- **Job:** on a hand screen printing press, the platen's saddle slides along a square steel tube and is locked by two hand screws from below. This part passes their pressure to the tube without denting it.
- **Datum:** centre of the saddle floor's upper face; y along the tube, z up.
- **Saddle:** floor 140 mm long and 4 mm thick, open at both ends; side walls 41.6 mm apart.
- **Tube:** 40 x 40 x 2.5 mm, corner radius 3 mm, underside at z = 12 mm, axis 0.8 mm off centre.
- **Screws:** M8 at y = ±40 mm, in nuts reaching z = 6.5 mm. Their tips can rise to z = 12 mm.
- **Load:** 100 N of squeegee force 207 mm beyond the tube's end, held by the rear screw 85 mm inside it: 100 x 207 / 85 = 244 N, plus tightening.
- **Motion:** with the screws slack it must release the tube, yet travel with the saddle.
- **Use:** indoors, wiped with a damp cloth.
- **Quantity:** 8,000 a year.

The part has to spread two screw loads over a thin tube wall and stay in an open-ended saddle. A strip with both ends bent down does both, and at 8,000 a year it can be stamped from 4 mm S235.

- **Thickness:** across the tube, 4 mm plate is (4 / 2.5)³ = 4 times as stiff as the tube's wall, so it carries much of the load out towards the side walls. It leaves 1.5 mm above the nuts for release, and the screws have 4 mm of travel left for tightening.
- **Width:** 38 mm covers the flat of the tube's underside and leaves 1.8 mm to each saddle wall.
- **Ends:** they stand 144 mm apart inside, 2 mm clear of each end of the floor. At 16 mm overall height they cover the floor's full thickness, so the sliding tube cannot drag the part out.
- **Bends:** the inside radius is 4 mm and ends above the floor.
- **Hole:** 6 mm, in the middle, for the die's pilot.
- **Finish:** zinc, against damp.

The model, in OpenSCAD:

```openscad
// Gib. Its ends hook over the ends of the saddle.
// Drawn upside down: z = 0 is the face that bears on the tube, 12 mm above the saddle's floor in use, and the ends point up.

$fn = 96;

PLATE = 4;
BRACKET_PILOT = 6;
SADDLE_L = 140;
// the gib spreads the lock screws' force to the tube's side walls
GIB_W = 38;
GIB_ROOM = 8;
GIB_END_PLAY = 2;
GIB_L = SADDLE_L + 2 * (GIB_END_PLAY + PLATE);
GIB_H = GIB_ROOM + 2 * PLATE;
eps = 0.01;

// A rounded rectangle that stands on y = 0.
module rounded_rectangle(width, depth, radius) {
    translate([-width / 2, 0])
        offset(r = radius) offset(delta = -radius)
            square([width, depth]);
}

// A bent U with its back on y = 0.
module u_section(width, depth, thickness, radius) {
    difference() {
        intersection() {
            rounded_rectangle(width, 2 * depth, radius + thickness);
            translate([-width, -depth]) square([2 * width, 2 * depth]);
        }
        translate([0, thickness])
            rounded_rectangle(width - 2 * thickness, 2 * depth, radius);
    }
}

difference() {
    rotate([90, 0, 90])
        linear_extrude(height = GIB_W, center = true)
            u_section(GIB_L, GIB_H, PLATE, PLATE);
    // for the die's pilots
    translate([0, 0, -eps])
        cylinder(h = PLATE + 2 * eps, d = BRACKET_PILOT);
}
```
